This is the outer body of a toy quadcopter, shaped like a fighter jet, which may be 370 × 240 mm in plan and flies nose first into walls at 3 m/s; 200,000 are needed a year. With x to the nose, y left and z up from the floor under the centre, it surrounds four 55 mm propellers at z 28, on axes at (±62.5, 0) and (0, ±58.5), and takes from below a 58 × 39 mm chassis frame with its top at z 22.1, whose four arm sockets, 7.4 mm wide and level with that top, run out to 22.5 mm from the propellers' axes, and a 40 × 34 mm circuit board above it at z 24.5; the frame's four 3.6 mm posts at (±26.5, ±14) rise to z 35.9 and carry two clamping straps, 6.6 mm wide. At the tail an 11.5 g mist unit hangs from 3.7 mm bushes at (-97.5, ±17) and reaches forward to x -91.6 with an oval snout, 15 × 7 mm at z 28.5. Two fins, 6 mm thick, are glued in at y ±37 by tenons 27 mm long and 3.5 mm deep, and a 64 × 3 mm light strip is stuck under each leading edge; the leads of the strips and of the mist unit run in grooves in the underside.

A body that hits walls should crush and recover, so it is moulded bead foam. The nose stays solid from the front duct to the tip: it takes the blow and counterweighs the mist unit far behind.

The four ducts have 58 mm throats, 1.5 mm clear of the blades. They flare upward by 8 degrees to lead the air in, and open downward by 3 degrees so that the tool releases. The tool parts at z 26.5, inside a wing that runs from z 25 to 29. Ahead of the wing the parting leaves that level and follows the widest line of the drooping nose, down to z 12 at the tip; a flat parting would lock the nose in the lower half.

The strap seats lie at z 36.5, which is 0.6 mm above the posts. The straps therefore squeeze the foam before they stop, and the frame can't rattle.

The frame's pocket is 0.3 mm larger a side. Above it, rooms for the electronics and hollows in the shoulders take out weight. A side core forms the oval tail window, about 0.3 mm clear of the snout all round.

CAD program (build123d, mm):

```python
"""Body. The solid nose balances the mist unit."""

import functools
import math
from build123d import *

WALL = 0.95
DRAFT = 1
CORE_DRAFT = 0.5  # bores, ribs and posts
FOAM_DRAFT = 3
ROTOR_X, ROTOR_Y = 62.5, 58.5
ROTORS = {"nose": (ROTOR_X, 0, 0, -1, 46), "right": (0, -ROTOR_Y, -90, 1, -44), "tail": (-ROTOR_X, 0, 180, -1, 33), "left": (0, ROTOR_Y, 90, 1, -31)}
DUCT_D, DUCT_FLARE, DUCT_LIP = 58, 8, 3.5
BELLY_Z, WING_LOW, PARTING_Z, WING_TOP, DECK_TOP, HUMP_TOP = 21, 25, 26.5, 29, 33.5, 37  # heights
STRAKE_END, WING_KINK, WING_TIP = (139, 14.3), (61, 46.5), (7, 109)
STRAKE_DIP = 112  # from here the strake dips into the nose
WING_PLAN = [STRAKE_END, WING_KINK, WING_TIP, (-64.5, 71.5), (-76.5, 43.5), (-107.5, 42.5), (-114, 33.5), (-107.5, 26)]
TAIL_FACE = -102.2
TAIL_NOTCH = [(TAIL_FACE, 14.4), (-106.5, 17.3), (-109.5, 23), (-107.5, 27.5), (-120, 32)]
GROOVE_W, GROOVE_DEEP, EDGE_STEP = 1.1, 0.8, 0.5
EDGE_LINE = [(-1.5, 108), (51, 47.5), (73, 38), (122, 18)]
WING_LINES = [[(-24, 89), (-22, 85), (-47, 72), (-51, 75.5)], [(-45, 46), (-44, 59), (-58, 68.5)], [(-3.5, 100.5), (4.5, 91.5)]]
DECK_FOOT = [(118, 17.5), (70, 38.5), (35.5, 52), (4, 36), (-12, 33), (-28, 30), (-46, 30), (-84, 33), (-101, 35.5), (-111, 25)]
DECK_CREST = [(98, 14), (68, 33), (39, 39.5), (11, 22), (-10, 26.5), (-28, 25.5), (-46, 25.5), (-84, 25.5), (-101, 26), (-110.5, 24)]
BELLY_FOOT = [(100, 14), (80, 30.5), (60, 35.5), (40, 27.5), (-38, 27), (-47, 41.5), (-73, 41.5), (-83, 31), (-90, 23), (-106.5, 22.5)]
HUMP_FOOT = [(42, 18.5), (22, 19.5), (-3, 31), (-9.5, 30.5), (-24, 15), (-42, 12)]
HUMP_CREST = [(41, 16.5), (21.5, 17.5), (-3.5, 28), (-8.5, 27.5), (-23, 13), (-41, 10)]
HUMP_CHANNEL, CHANNEL_W = [(-18.5, 10.5), (-11, 10.5), (-3.5, 15.5), (24, 9.5)], 3
EMBLEM_X, EMBLEM_D = -2, 14.5
NOSE_ROWS = [(84, 19.5, 18, 34.5), (98, 19.5, 16.5, 34.5), (112, 19.2, 13.8, 34.4), (126, 18.4, 10.8, 33.8), (140, 17.1, 8.2, 32.2), (154, 15.4, 6.6, 29.4), (168, 13, 6, 26),
             (180, 10.4, 6.2, 22.5), (189, 7.8, 6.8, 19.4), (195, 5.4, 7.8, 16.6), (198.5, 3.1, 9.2, 14.4), (199.8, 1.2, 10.7, 12.7)]  # x, half width, underside, top
CANOPY_ROWS = [(86, 15, 20, 39), (98, 15.6, 18.5, 40), (110, 15.7, 16.5, 40.2), (122, 14.9, 15, 39.3), (133, 13, 16, 37.3), (142, 9.8, 18, 34.3), (148, 6, 21, 31.2), (151, 2, 24.5, 28)]
SADDLE_W, SADDLE_RISE = 19, 3.2
SNOUT_W, SNOUT_H, SNOUT_Z = 15, 7, 28.5  # oval window in the tail duct
NOSE_EYE = (10, 6, 33, 3)  # oval recess in the nose duct: width, height, z, depth
DUCT_LUG_W, DUCT_LUG_OUT, DUCT_LUG_H = 4.5, 1.8, 3  # under the window, at the foot of the tail duct
FIN_Y = 37
FIN_T = 6
FIN_Z, PLINTH = WING_TOP + 0.8, (-88, -40.5, 9.4)  # each fin stands on a plinth: from, to, width
FIN_TENON = (-73, -46, 3.5)  # from, to, depth
STRAP_X, STRAP_Y, STRAP_W, STRAP_END_D = 26.5, 14, 6.6, 8
POSTS = [(sx * STRAP_X, sy * STRAP_Y) for sx in (1, -1) for sy in (1, -1)]
POST_D, POST_TOP = 3.6, HUMP_TOP - 1.1
STRAP_SQUEEZE = 0.6
FIXING_X, FIXING_Y = -97.5, 17
FIXINGS = [(FIXING_X, FIXING_Y), (FIXING_X, -FIXING_Y)]
BOARD_ROOM_TOP, HUMP_ROOM_TOP = 30, 33  # pocket over the flight board
AIR_WAY = (42, 48)  # length and width: lets cooling air in beside the frame
REAR_HOLLOW_END, REAR_HOLLOW_W = -36.5, 4.4  # it runs on aft on both sides, and cores out the deck
HOLLOW, HOLLOW_TOP = [(24.5, 21.5), (34, 21.5), (45, 34), (38, 38.5), (24.5, 29.5)], 29.5  # cores out each shoulder
STRIP_LENGTH, STRIP_W, STRIP_T, STRIP_BASE, STRIP_AT = 64, 3, 0.8, 0.3, (33.5, 72.5)  # light strips under the leading edges
STRIP_ANGLE = math.degrees(math.atan2(WING_TIP[1] - WING_KINK[1], WING_TIP[0] - WING_KINK[0]))
LEAD_W, LEAD_Z = 2.4, 23.2  # grooves for leads
LIGHT_WAY, LIGHT_Z = [(56, 45), (40, 36), (21, 23)], WING_LOW + 0.6
MIST_WAY_R = 34  # round the tail duct
MIST_WAY = [(-34, -22), *[(MIST_WAY_R * math.cos(math.radians(angle)) - ROTOR_X, -MIST_WAY_R * math.sin(math.radians(angle))) for angle in (55, 75, 95, 115, 132)]]
ARM_TOP = 21.25
ARM_ROOF = 0.85
FRAME_L = 58
FRAME_W = 39
FRAME_R = 6
FRAME_TOP = ARM_TOP + ARM_ROOF
SOCKET_END = 22.5
SOCKET_W = 7.4
BOARD_L = 40
BUSH_FLANGE_D = 8
BUSH_D, BUSH_HEAD_D, BUSH_HEAD_H, BUSH_FIN_T = 3.7, 5, 2.4, 1.1


def both_sides(half):
    """A closed outline from its left half."""
    return [*half, *[(x, -y) for x, y in reversed(half)]][::-1]


def outline(points, z=0.0, radius=0.0):
    """A level polygon at height z, with rounded corners."""
    area = sum(a[0] * b[1] - a[1] * b[0] for a, b in zip(points, points[1:] + points[:1]))
    with BuildSketch(Plane.XY.offset(z)) as sketch:
        Polygon(*(points if area > 0 else points[::-1]), align=None)
        if radius:
            fillet(sketch.vertices(), radius)
    return sketch.sketch


def track(points, width, z, sides=(1, -1)):
    """A level band with round ends along a line of points, on the given sides."""
    with BuildSketch(Plane.XY.offset(z)) as sketch:
        for side in sides:
            for (x0, y0), (x1, y1) in zip(points, points[1:]):
                with Locations(((x0 + x1) / 2, side * (y0 + y1) / 2)):
                    SlotCenterToCenter(math.hypot(x1 - x0, y1 - y0), width, rotation=math.degrees(math.atan2(side * (y1 - y0), x1 - x0)))
    return sketch.sketch


def ovals(rows):
    """Elliptic sections across x, their seams at the keel."""
    sections = []
    for x, half, low, top in rows:
        plane = Plane((x, 0, (low + top) / 2), x_dir=(0, 0, -1), z_dir=(1, 0, 0))
        points = [plane.from_local_coords(((top - low) / 2 * math.cos(k * math.pi / 8), half * math.sin(k * math.pi / 8), 0)) for k in range(16)]
        sections.append(Face(Wire([Edge.make_spline(points, periodic=True, parameters=list(range(17)))])))
    return sections


class Pin(BasePartObject):
    """A round boss or hole along z: diameter d at z0, narrowing toward z1."""

    def __init__(self, d, z0, z1, draft=CORE_DRAFT, mode=Mode.ADD):
        plane, length = Plane((0, 0, z0), x_dir=(1, 0, 0), z_dir=(0, 0, z1 - z0)), abs(z1 - z0)
        tip = d / 2 - length * math.tan(math.radians(draft))
        super().__init__(Solid.make_cone(d / 2, tip, length, plane) if draft else Solid.make_cylinder(d / 2, length, plane), mode=mode)


class Pad(BasePartObject):
    """A block or pocket along z: x0 to x1 and width at z0, narrowing toward z1."""

    def __init__(self, x0, x1, width, z0, z1, draft=DRAFT, radius=0.0, mode=Mode.ADD):
        length, high, way = abs(x1 - x0), abs(z1 - z0), math.copysign(1, z1 - z0)
        lean = high * math.tan(math.radians(draft))
        corner = Plane((min(x0, x1), way * width / 2, z0), x_dir=(1, 0, 0), z_dir=(0, -way, 0))
        block = Solid.make_wedge(length, high, width, lean, lean, length - lean, width - lean, corner)
        super().__init__(block.fillet(radius, block.edges().filter_by(Plane.XY, reverse=True)) if radius else block, mode=mode)


def rotor_place(name, z=0.0):
    x, y, heading = ROTORS[name][:3]
    return Location((x, y, z), (0, 0, heading))


ARM_PLACES = [rotor_place(name) for name in ROTORS]


@functools.cache
def skin():
    """The outside of the foam body."""
    with BuildPart() as body:
        plan = outline(both_sides(WING_PLAN), PARTING_Z, 2.5)
        extrude(plan, WING_TOP - PARTING_Z, taper=FOAM_DRAFT)
        extrude(plan, WING_LOW - PARTING_Z, taper=FOAM_DRAFT)
        fillet(body.faces().sort_by(Axis.Z)[-1].edges() + body.faces().sort_by(Axis.Z)[0].edges(), 1.2)
        with BuildSketch(Plane.XZ):
            Polygon((STRAKE_DIP - 7, WING_TOP + 1), (STRAKE_END[0] + 2, WING_LOW + 1), (STRAKE_END[0] + 2, WING_TOP + 1), align=None)
        extrude(amount=35, both=True, mode=Mode.SUBTRACT)
        for side in (1, -1):  # the leading edge lies a step lower, up to the rail on the strake
            strip = [*EDGE_LINE[:3], (EDGE_LINE[2][0] + 3, 48), (WING_TIP[0] + 5, 120)]
            extrude(outline([(x, side * y) for x, y in strip], WING_TOP - EDGE_STEP), 2, mode=Mode.SUBTRACT)
        for line in (EDGE_LINE, *WING_LINES):
            extrude(track(line, GROOVE_W, WING_TOP - GROOVE_DEEP), 2, mode=Mode.SUBTRACT)
        for foot, crest, z0, z1, edge in ((DECK_FOOT, DECK_CREST, WING_TOP - 0.2, DECK_TOP, 2.5), (HUMP_FOOT, HUMP_CREST, DECK_TOP - 0.2, HUMP_TOP, 1.5)):
            with BuildPart() as tier:
                loft([outline(both_sides(foot), z0), outline(both_sides(crest), z1)], ruled=True)
                fillet(tier.faces().sort_by(Axis.Z)[-1].edges().filter_by(Axis.Y, reverse=True), edge)
                extrude(tier.faces().sort_by(Axis.Z)[0], 1.5)
        with Locations((0, FIN_Y), (0, -FIN_Y)):
            Pad(*PLINTH, WING_TOP - 0.4, FIN_Z, 25, 2)
        extrude(outline(both_sides(BELLY_FOOT), WING_LOW + 0.3, 4), BELLY_Z - WING_LOW - 0.3, taper=25)
        with Locations((0, ROTOR_Y), (0, -ROTOR_Y)):  # the wing ducts reach down as far as the belly
            Pin(DUCT_D + 2 * DUCT_LIP, WING_LOW + 0.3, BELLY_Z, 12)
        loft(ovals(NOSE_ROWS))
        loft(ovals(CANOPY_ROWS))
        with BuildSketch(Plane.YZ.offset(TAIL_FACE - 2)):
            with BuildLine():
                ThreePointArc((-SADDLE_W / 2, DECK_TOP - 0.2), (0, DECK_TOP + SADDLE_RISE), (SADDLE_W / 2, DECK_TOP - 0.2))
                Line((SADDLE_W / 2, DECK_TOP - 0.2), (-SADDLE_W / 2, DECK_TOP - 0.2))
            make_face()
        extrude(amount=16, dir=(1, 0, 0))
        notch = outline(both_sides(TAIL_NOTCH), PARTING_Z, 1.2)
        for reach in (14, -7):
            extrude(notch, reach, taper=-FOAM_DRAFT, mode=Mode.SUBTRACT)
        with Locations(*[rotor[:2] for rotor in ROTORS.values()]):
            Pin(DUCT_D, PARTING_Z, 45, -DUCT_FLARE, Mode.SUBTRACT)
            Pin(DUCT_D, PARTING_Z, 5, -FOAM_DRAFT, Mode.SUBTRACT)
        Pad(-ROTOR_X - DUCT_D / 2 - 2, -ROTOR_X - DUCT_D / 2 + DUCT_LUG_OUT, DUCT_LUG_W, BELLY_Z, BELLY_Z + DUCT_LUG_H, FOAM_DRAFT, 0.8)
        extrude(track(HUMP_CHANNEL, CHANNEL_W, HUMP_TOP - GROOVE_DEEP), 2, mode=Mode.SUBTRACT)
        with BuildSketch(Plane.XY.offset(HUMP_TOP - GROOVE_DEEP)):
            with Locations((EMBLEM_X, 0)):
                Circle(EMBLEM_D / 2)
                Circle(EMBLEM_D / 2 - 1.5, mode=Mode.SUBTRACT)
        extrude(amount=2, mode=Mode.SUBTRACT)
    return body.part


def strip_place(side):
    return Location((STRIP_AT[0], side * STRIP_AT[1], WING_LOW + STRIP_BASE), (0, 0, side * STRIP_ANGLE))


with BuildPart() as body:
    add(skin())
    with Locations(*POSTS):
        Pin(STRAP_END_D + 2.4, DECK_TOP - 1, POST_TOP + STRAP_SQUEEZE, 12)
    for x in (STRAP_X, -STRAP_X):
        extrude(track([(x, STRAP_Y), (x, -STRAP_Y)], STRAP_W + 0.6, POST_TOP + STRAP_SQUEEZE, (1,)), 3, mode=Mode.SUBTRACT)
    with Locations(*POSTS):
        Pin(STRAP_END_D + 0.6, POST_TOP + STRAP_SQUEEZE, HUMP_TOP + 1, 0, Mode.SUBTRACT)
        Pin(POST_D + 0.4, BELLY_Z - 1, HUMP_TOP, mode=Mode.SUBTRACT)
    with Locations((0, FIN_Y), (0, -FIN_Y)):
        Pad(FIN_TENON[0] - 0.1, FIN_TENON[1] + 0.1, FIN_T + 0.2, FIN_Z - FIN_TENON[2] - 0.1, FIN_Z + 1, -DRAFT, mode=Mode.SUBTRACT)
    with Locations(*FIXINGS):
        Pin(BUSH_D + 0.2, DECK_TOP + 1, BELLY_Z - 1, mode=Mode.SUBTRACT)
        Pin(BUSH_HEAD_D + 0.2, DECK_TOP + 1, DECK_TOP - BUSH_HEAD_H - 0.1, mode=Mode.SUBTRACT)
        Pad(-BUSH_FIN_T / 2 - 0.1, BUSH_FIN_T / 2 + 0.1, BUSH_FLANGE_D - 0.2, DECK_TOP + 1, BELLY_Z - 1, CORE_DRAFT, mode=Mode.SUBTRACT)
        Pin(BUSH_FLANGE_D + 0.4, DECK_TOP - WALL + STRAP_SQUEEZE, DECK_TOP + 2, 0, Mode.SUBTRACT)
    with BuildSketch(Plane.YZ.offset(TAIL_FACE - 3)):
        with Locations((0, SNOUT_Z)):
            SlotOverall(SNOUT_W + 0.8, SNOUT_H + 0.8)
    extrude(amount=16, dir=(1, 0, 0), taper=DRAFT, mode=Mode.SUBTRACT)
    with BuildSketch(Plane.YZ.offset(ROTOR_X + DUCT_D / 2 - 2)):
        with Locations((0, NOSE_EYE[2])):
            Ellipse(NOSE_EYE[0] / 2, NOSE_EYE[1] / 2)
    extrude(amount=NOSE_EYE[3] + 2, dir=(1, 0, 0), mode=Mode.SUBTRACT)

    # The underside: frame seat, board room, hollows and grooves
    Pad(-FRAME_L / 2 - 0.3, FRAME_L / 2 + 0.3, FRAME_W + 0.6, BELLY_Z - 1, FRAME_TOP, 0, FRAME_R, Mode.SUBTRACT)
    with Locations(*ARM_PLACES):
        Pad(-45, -SOCKET_END, SOCKET_W + 0.6, BELLY_Z - 1, FRAME_TOP, 0, mode=Mode.SUBTRACT)
    Pad(-BOARD_L / 2 - 1.2, BOARD_L / 2 + 1.2, FRAME_W - 1, BELLY_Z, BOARD_ROOM_TOP, 2, 2, Mode.SUBTRACT)
    Pad(-AIR_WAY[0] / 2, AIR_WAY[0] / 2, AIR_WAY[1], BELLY_Z - 1, BOARD_ROOM_TOP - 0.6, 2, 2, Mode.SUBTRACT)
    with GridLocations(0, AIR_WAY[1] - REAR_HOLLOW_W, 1, 2):
        Pad(REAR_HOLLOW_END, 0, REAR_HOLLOW_W, BELLY_Z - 1, BOARD_ROOM_TOP - 0.6, 2, 1.5, Mode.SUBTRACT)
    Pad(-17, 20.5, 33, BOARD_ROOM_TOP - 1, HUMP_ROOM_TOP, 2, 5, Mode.SUBTRACT)
    Pad(-FRAME_L / 2, FRAME_L / 2, STRAP_Y + 3, BELLY_Z, HUMP_ROOM_TOP - 1, 2, 2, Mode.SUBTRACT)
    for side in (1, -1):
        extrude(outline([(x, side * y) for x, y in HOLLOW], HOLLOW_TOP, 1.2), BELLY_Z - 1 - HOLLOW_TOP, taper=-2, mode=Mode.SUBTRACT)
        with Locations(strip_place(side)):
            Pad(-STRIP_LENGTH / 2 - 3, STRIP_LENGTH / 2 + 3, STRIP_W + 0.4, -STRIP_T - 1, 0, 0, 1, Mode.SUBTRACT)
    extrude(track(LIGHT_WAY, LEAD_W, LIGHT_Z), -6, mode=Mode.SUBTRACT)
    extrude(track(MIST_WAY, LEAD_W, LEAD_Z, (1,)), -4, mode=Mode.SUBTRACT)

result = body.part
```
